- One side of a jaw in a toy robot's claw. Datum: the jaw's pivot at the claw's mid-plane, jaw shut.
- Pivot pin: 3.8 mm, fixed in the palm, from 11 mm out to the palm's wall at 18.3 mm.
- Palm's top: 3.5 mm above the pivot. At 30° the jaw's heel lies on its rear edge.
- The other jaw turns about an axis 30 mm below. Both must open by the same angle, 0 to 30°, and meet midway. On this side of the mid-plane it carries module 1 teeth at 15 mm pitch radius, 3 mm wide, from 0.3 to 3.3 mm out.
- A push button moves a fork, 4.2 mm high and 4.4 mm wide, whose middle is 12 mm behind and 5.5 mm below the pivot. Its spring gives 2.8 N shut and 5.6 N open.
- The jaw's other half joins at mid-plane with one 2.3 × 8 screw, driven from this side, 14 mm forward and 2.2 mm up.
- Grips 20 g.
- 200,000 a year.

Equal opening calls for gearing. Three module 1 teeth stand at 15 mm radius, half the distance between the pivots. They are set half a pitch from those of the jaw's other half. That lets the same jaw, turned over, serve as the lower one, and saves a pair of moulds.

The finger reaches 34 mm forward and hooks down 15 mm, to the line where the jaws meet. It is 17.4 mm wide on this side and narrows toward the tip.

A tail behind the pivot ends in a 4 mm round that slides in the fork. This half gives 2.2 mm of its width. At 2.8 N the two jaws share 2.8 × 12 = 34 Nmm, or 0.5 N at each tip, so 20 g needs a friction coefficient of 0.2.

A 4.1 mm bore turns on the pin over 6.4 mm of length. The screw's head is sunk in a well. A shell of 1.2 mm ABS, open at mid-plane, injection moulds without side cores.

The model, in CadQuery:

```python
"""Jaw half B."""

import math
import cadquery as cq

WALL = 1.2
DRAFT = 1.0
PLAY = 0.15
PANE = 0.25
CLEAR_D = 2.6
BOSS_D = 4.6
WELL_D = 7.2
WELL_BORE = 5.0
NEST = 0.8
PALM_H = 18.5
JAW_PIVOT = (-50, 15)
JAW_HALF = 17.4
JAW_MOST = 30
JAW = [(4.6, -4.4, 4), (4.6, 3, 3), (-2, 8, 2), (-21, 9.5, 3), (-34, -7, 1.5), (-33.5, -15), (-26.5, -15), (-20.5, -3.5, 2), (-12, -4.4)]
JAW_PLAN = [(JAW_HALF, 9), (JAW_HALF, -19), (JAW_HALF - 4, -36)]
JAW_HEEL = [(3.5, PALM_H - JAW_PIVOT[1]), (7, PALM_H - JAW_PIVOT[1]), (7, 5.4), (2.2, 7.4)]  # as it lies on the palm when fully open
JAW_TAIL, TAIL_R, JAW_MODULE, JAW_TEETH = (12, -5.5), 2, 1, 30
PUSHER_HALF = 2.2
JAW_SCREW, SCREW_HEAD = (-14, 2.2), -2


def turn(u, v, angle, about=(0, 0)):
    c, s = math.cos(math.radians(angle)), math.sin(math.radians(angle))
    return about[0] + u * c - v * s, about[1] + u * s + v * c


def rect(u0, u1, v0, v1, r=0):
    return [(u0, v0, r), (u1, v0, r), (u1, v1, r), (u0, v1, r)]


def both(half):
    """A symmetric outline from its right half."""
    return [*half, *((-c[0], *c[1:]) for c in reversed(half))]


def shifted(corners, at, angle=0):
    return [(*turn(c[0], c[1], angle, at), *c[2:]) for c in corners]


def level(x):
    """The workplane across the jaw at x."""
    return cq.Workplane("YZ", origin=(x, 0, 0))


def outline(corners, x=0.0, inset=0.0):
    """A counterclockwise outline at x, with its corners rounded, moved in by inset."""
    spots = [cq.Vector(c[0], c[1]) for c in corners]
    rounds = []
    for before, here, after, corner in zip(spots[-1:] + spots, spots, spots[1:] + spots[:1], corners):
        a, b = (here - before).normalized(), (after - here).normalized()
        here = here + cq.Vector(-a.y - b.y, a.x + b.x) * (inset / (1 + a.dot(b)))
        radius = corner[2] - inset * math.copysign(1, a.cross(b).z) if corner[2:] else 0
        half = a.getAngle(b) / 2
        reach, crown = radius * math.tan(half), radius / math.cos(half) - radius
        if radius > 0.55:
            rounds.append([here - a * reach, here + (b - a).normalized() * crown, here + b * reach])
        else:
            rounds.append([here])
    path = level(x).moveTo(rounds[-1][-1].x, rounds[-1][-1].y)
    for spot in rounds:
        path = path.lineTo(spot[0].x, spot[0].y)
        if len(spot) == 3:
            path = path.threePointArc((spot[1].x, spot[1].y), (spot[2].x, spot[2].y))
    return path.close()


def peg(at, d, start, end, draft=0.5):
    """A round pin of diameter d at start, narrowing by draft."""
    height = abs(end - start)
    return cq.Solid.makeCone(
        d / 2,
        d / 2 - height * math.tan(math.radians(draft)),
        height,
        cq.Vector(start, *at),
        cq.Vector(end - start, 0, 0),
    )


def jaw_sector(phase):
    """Three involute teeth about the jaw's pivot; the two halves are half a pitch apart, so that two like jaws mesh."""
    pitch, step = JAW_MODULE * JAW_TEETH / 2, 360 / JAW_TEETH
    base = pitch * math.cos(math.radians(20))

    def involute(r):
        angle = math.acos(min(base / r, 1))
        return math.degrees(math.tan(angle) - angle)

    radii = [pitch + JAW_MODULE * k for k in (-1.25, -0.8, -0.4, 0, 0.5, 1)]
    flank = [(r, step / 4 - 0.35 + involute(pitch) - involute(r)) for r in radii]
    middles = [-90 + JAW_MOST / 2 + step * (k + phase) for k in (-1, 0, 1)]
    teeth = [turn(r, 0, m + way * a) for m in middles for way, run in ((-1, flank), (1, flank[::-1])) for r, a in run]
    return [(-2.2, -3), *teeth, (3, -3)]


face = -JAW_HALF
plan = cq.Workplane("XY").polyline(both(JAW_PLAN)).close()

# shell of the jaw
half = (
    outline(JAW)
    .extrude(face, taper=DRAFT)
    .faces("<X").edges().fillet(1.2)
    .intersect(plan.extrude(50, both=True))
)
ridge = (
    outline(shifted(rect(-2.2, 2.2, -1, 1.8, 1.2), (-24.5, 4.2), 52))
    .extrude(-11, taper=DRAFT)
    .faces("<X").edges().fillet(1)
)
inner_plan = cq.Workplane("XY").polyline(both(JAW_PLAN)).close().offset2D(-WALL)
cavity = (
    outline(JAW, 1, WALL)
    .extrude(face - 1, taper=DRAFT)
    .intersect(inner_plan.extrude(50, both=True))
)
half = half.union(ridge).cut(cavity)
for y in (-31.2, -28.8):
    half = half.cut(
        level(0).polyline([(y - 0.7, -15.2), (y, -14.6), (y + 0.7, -15.2)]).close().extrude(20, both=True)
    )
half = half.cut(
    level(face - 1)
    .polyline([(-4, -1.5), (-4, 5.2), (-18, 6.4), (-18, -1)]).close()
    .extrude(1 + PANE, taper=DRAFT)
)

# heel, pivot and teeth
half = (
    half
    .union(level(0).polyline(shifted(JAW_HEEL, (0, 0), JAW_MOST)).close().extrude(-14, taper=0.5))
    .union(cq.Workplane(obj=peg((0, 0), 6.6, face + 1, -9.5)))
    .union(level(0).polyline(jaw_sector(-1 / 4)).close().extrude(-3.3))
)
half = half.cut(
    level(1).moveTo(2.5, -13.5).rect(15, 9).extrude(-1.3)
    .cut(level(0).circle(JAW_MODULE * (JAW_TEETH - 3.2) / 2).extrude(2, both=True))
)

# tail
tail = [(-1, -8.6), (JAW_TAIL[0], JAW_TAIL[1] - 1), (JAW_TAIL[0], JAW_TAIL[1] + 1), (-1, -5.4)]
half = (
    half
    .union(level(0).polyline(tail).close().extrude(-PUSHER_HALF))
    .union(level(0).moveTo(*JAW_TAIL).circle(TAIL_R).extrude(-PUSHER_HALF))
    .cut(cq.Workplane(obj=peg((0, 0), 4.1, face - 1, -9)))
)

# well that sinks the screw from the outer face; the boss of the other half nests in its end
joint = SCREW_HEAD + WALL
half = (
    half
    .union(cq.Workplane(obj=peg(JAW_SCREW, WELL_D, joint + NEST, face + WALL / 2, -0.5)))
    .cut(cq.Workplane(obj=peg(JAW_SCREW, WELL_BORE, SCREW_HEAD, face - 2, -0.5)))
    .cut(level(SCREW_HEAD - 1).moveTo(*JAW_SCREW).circle(CLEAR_D / 2).extrude(WALL + 1.5))
    .cut(cq.Workplane(obj=peg(JAW_SCREW, BOSS_D + 2 * PLAY, joint, joint + NEST + 0.1, -3)))
)

result = half
```
